A strip lamp sits in the plastic front panel of an outdoor vehicle. This part, behind the panel, holds the lens and the light board in line with the window. Datum: the window's centre, on the panel's inner face, mm.

- Window: 26 high, 200 wide at the top, 170 at the bottom.
- Lens: 3 thick, the window's shape with 0.25 play, flush with the panel.
- Panel: ABS, 3 thick, flat here.
- Light board: 204 x 26 x 1.6, about 3 W, with two 2.9 x 9.5 tapping screws on its midline at ±96.
- The light must reach the lens unblocked and without bright dots.
- Vibration, spray, -10 to 40 °C.
- 600 a year.

The panel is ABS, so the frame is too: it bonds well and grows at the same rate. It is flat with straight walls, which a router cuts from 9.53 mm plate without a mould.

The outside, 216 x 36, overlaps the panel by 5 above and below the window and by at least 8 at its ends, which is the glue land. The opening is 164 x 20, so the lens rests on a ledge at least 2.7 wide and can't be pushed in.

The thickness does two jobs. It sets the LEDs back from the lens, so that their light spreads. It also gives the tapping screws 7.9 of thread, and they stop 1.6 short of the front. Their 2.3 holes lie at ±96, in the solid ends beyond the opening.

The part in CadQuery (millimetres):

```python
"""Lamp frame."""

import cadquery as cq

THICK = 9.53
LAMP_FRAME, LAMP_FRAME_T, LAMP_WELL, LAMP_SCREW_X = (216, 36), THICK, (164, 20), 96  # behind the lens

well = cq.Workplane("XY").rect(*LAMP_WELL).extrude(LAMP_FRAME_T).edges("|Z").fillet(4)

result = (
    cq.Workplane("XY")
    .rect(*LAMP_FRAME)
    .extrude(LAMP_FRAME_T)
    .edges("|Z")
    .fillet(6)
    .cut(well)
    .pushPoints([(-LAMP_SCREW_X, 0), (LAMP_SCREW_X, 0)])
    .circle(1.15)
    .cutThruAll()
)
```
